The opening at the rear of a warehouse truck's body needs a bridge along its top. It lies between two upright steel edges, at y = 0 (6 mm thick) and y = 396 (10 mm thick), whose rear faces lie at x = 0. The bridge's top is at z = 0. Two small steel posts stand on it at y = 66 and y = 286; each foot is 25 mm along y and covers x = 5.6 to 11.6. They hold a plastic hood on which a person may lean with 500 N. A flat 3 mm cover closes the opening from behind, level with the top, and lies against x = 0; its nearest screws are 50 mm down. The truck is used indoors, and 150 bridges are needed a year.

The job is a straight bridge with a flat back for the cover and a seat for two posts, so I saw it from S235 flat bar, 396 long, and weld it between the two edges. No hole or bend is needed.

The bar is 12 thick because the posts' feet reach 11.6 in from the rear face. A 10 mm bar would leave 1.6 of each foot hanging over.

It stands 25 high. With 500 N at mid-span the moment is 500 × 396 / 4 = 49,500 N mm. Pushed horizontally, its weaker way, the bar has a section modulus of 25 × 12² / 6 = 600 mm³, so the stress is 83 MPa, well below the 235 MPa yield. Its lower edge also ends 25 above the cover's nearest screws.

The part in FreeCAD (millimetres):

```python
"""Rear rail, drawn lying on its back: x is the brief's y, from mid-length; y is up, from mid-height; z is the brief's x."""

import FreeCAD as App
import Part
from FreeCAD import Vector

REAR_OPENING = 440  # from the truck's centreline to the edge at y = 396; PARTITION_FLANGE is that to the edge at y = 0
REAR_RAIL, PARTITION_FLANGE = (25, 12), 44


def flat_bar(long, wide, t):
    """A length of flat bar along x, its middle at the origin and its underside on z = 0."""
    return Part.makeBox(long, wide, t, Vector(-long / 2, -wide / 2, 0))


result = flat_bar(REAR_OPENING - PARTITION_FLANGE, *REAR_RAIL)
Part.show(result)
```
